A steel poppet in a gas check valve needs a soft seal against a flat seat. Zero is the poppet's steel face; plus is away from the seat.

The poppet is 7.2 mm across from 0 to 0.3, narrows to 6.55 mm at 0.95, and curves out with a 0.25 mm radius to a 10.8 mm flange at 1.2. The seal lives in that space. A spring pulls the poppet toward the seat at 0.6 N/mm, counted from the point where steel touches seat. At rest the seal alone must hold the poppet off so that the spring presses with 0.2 to 0.3 N, and 0.1 bar from inside the sealing circle must lift it. Back pressure of 207 bar drives the steel fully home.

The gas is dry nitrogen, argon, helium or hydrogen, and the valve is rated from -23 to 204 °C. Nothing may come loose or trap gas behind the seal. Plan for 10,000 a year.

FKM suits these gases, and its usual range of about -26 to 204 °C just covers the valve's. It stiffens near the cold end and some grades stop short of -23 °C, so the compound ordered must be one rated for the full -23 to 204 °C. The ring is compression moulded straight onto the primed poppet: the bond leaves no gap behind it for gas, and the narrowing steel keys it as well.

A rounded lip on an 8.8 mm circle stands 0.4 mm beyond the steel. That holds the spring back by 0.4 mm, so it presses with 0.24 N, and 0.24 N over 60.8 mm² opens at 0.04 bar.

When back pressure drives the steel home, the lip loses 0.4 mm of its 1.6 mm height. That is 25%, and the steel prevents more.

Beside the lip the rubber sits 0.15 mm behind the steel face, and its outer side is open, so the squeezed rubber has somewhere to bulge. The outside is 10.4 mm, which leaves 0.2 mm of flange all round for the mould to shut on.

The model, in OpenSCAD:

```openscad
// Poppet seal.

$fn = 96;

FACE_D = 7.2;  // the steel face that carries back pressure
FACE_LAND = 0.3;
KEY_D = 6.2;  // dovetail groove for the rubber
KEY_L = 1.2;
KEY_R = 0.25;
SEAL_D = 10.4;
SEAL_SETBACK = 0.15;
LIP_D = 8.8;
LIP_W = 1.3;
SQUEEZE = 0.4;  // the squeeze is a quarter of the rubber's height

// Points of an arc about c, from angle a0 to a1.
function arc(c, r, a0, a1, n = 32) =
    [for (i = [0:n]) let (a = a0 + (a1 - a0) * i / n) c + r * [cos(a), sin(a)]];

// The lip is an arc through both its ends and its tip.
lip_h = SEAL_SETBACK + SQUEEZE;
lip_r = (pow(LIP_W / 2, 2) + pow(lip_h, 2)) / (2 * lip_h);
lip_a = asin(LIP_W / 2 / lip_r);

// The rubber's sharp edge is rounded to fit the bottom of the dovetail.
key_a = atan2(KEY_L - FACE_LAND, (FACE_D - KEY_D) / 2);
key_c = [KEY_D / 2 + KEY_R / tan(key_a / 2), KEY_L - KEY_R];

module seal_section() {
    polygon(concat(
        arc([LIP_D / 2, lip_r - SQUEEZE], lip_r, 270 - lip_a, 270 + lip_a),
        [[SEAL_D / 2, SEAL_SETBACK], [SEAL_D / 2, KEY_L]],
        arc(key_c, KEY_R, 90, 270 - key_a),
        [[FACE_D / 2, FACE_LAND], [FACE_D / 2, SEAL_SETBACK]]
    ));
}

rotate_extrude()
    seal_section();
```
